A small lever switch tells a 3D printer that its front door is shut, and needs a mount behind the front wall, which is of 1.5 mm steel sheet, at the right edge of the door opening, 455 mm above the bench. The switch case is 19.8×10.2×6.4 mm, with two M2 screws 9.5 mm apart; their line must lie 9 mm behind the wall's inner face, level with the shut door's, and the case reaches 2.9 mm further back, followed by solder tags 6.4 mm long. Its lever, 3.6 mm wide and centred 3.2 mm from the mounting face, must land on the door, which begins 1.5 mm inside the opening's edge; the only load is the lever's light spring, and 400 mounts are made a year.

With hardly any load, position decides the shape: an angle of 1.5 mm DC01 steel, laser-cut, folded once, tapped, tumbled and, with its threads plugged, powder-coated with the shell.

Its foot is 20 × 20 mm and is spot-welded to the wall beside the opening. The bend has a 3 mm outer radius and stands just inside the opening, so all the flat of the foot lies on the wall. That puts the lever 4.4 to 8 mm inside the edge, fully on the door.

The shelf is 20 mm wide, to back the whole case. It ends 4 mm behind the screw line, about 1 mm past the case, so most of each solder tag stands free for the iron.

Two M2 threads are cut straight into the shelf, 9 mm from the wall. Nearly four turns are enough for a switch this light, and no nuts are needed.

The part in CadQuery (millimetres):

```python
"""Door switch bracket.

The origin lies midway between the switch's screws, on the face that carries the switch.
The wall's inner face is at y = 9 and the opening's edge at z = -3; +z points into the opening, and x runs upright.
"""

import cadquery as cq

SHEET = 1.5
HOME_PITCH = 9.5  # between the mounting holes
SWITCH_TRIP = 9
SWITCH_BRACKET = (20, 20)

wall = SWITCH_TRIP

wide, foot = SWITCH_BRACKET
bracket = (
    cq.Workplane("YZ")
    .moveTo(wall, -foot)
    .lineTo(wall, -2 * SHEET)
    .tangentArcPoint((-2 * SHEET, 2 * SHEET))
    .lineTo(-4, 0)
    .lineTo(-4, -SHEET)
    .lineTo(wall - 2 * SHEET, -SHEET)
    .tangentArcPoint((SHEET, -SHEET))
    .lineTo(wall - SHEET, -foot)
    .close()
    .extrude(wide / 2, both=True)
    .faces(">Z")
    .workplane(origin=(0, 0, 0))
    .rarray(HOME_PITCH, 1, 2, 1)
    .hole(2, SHEET)
)

result = bracket
```
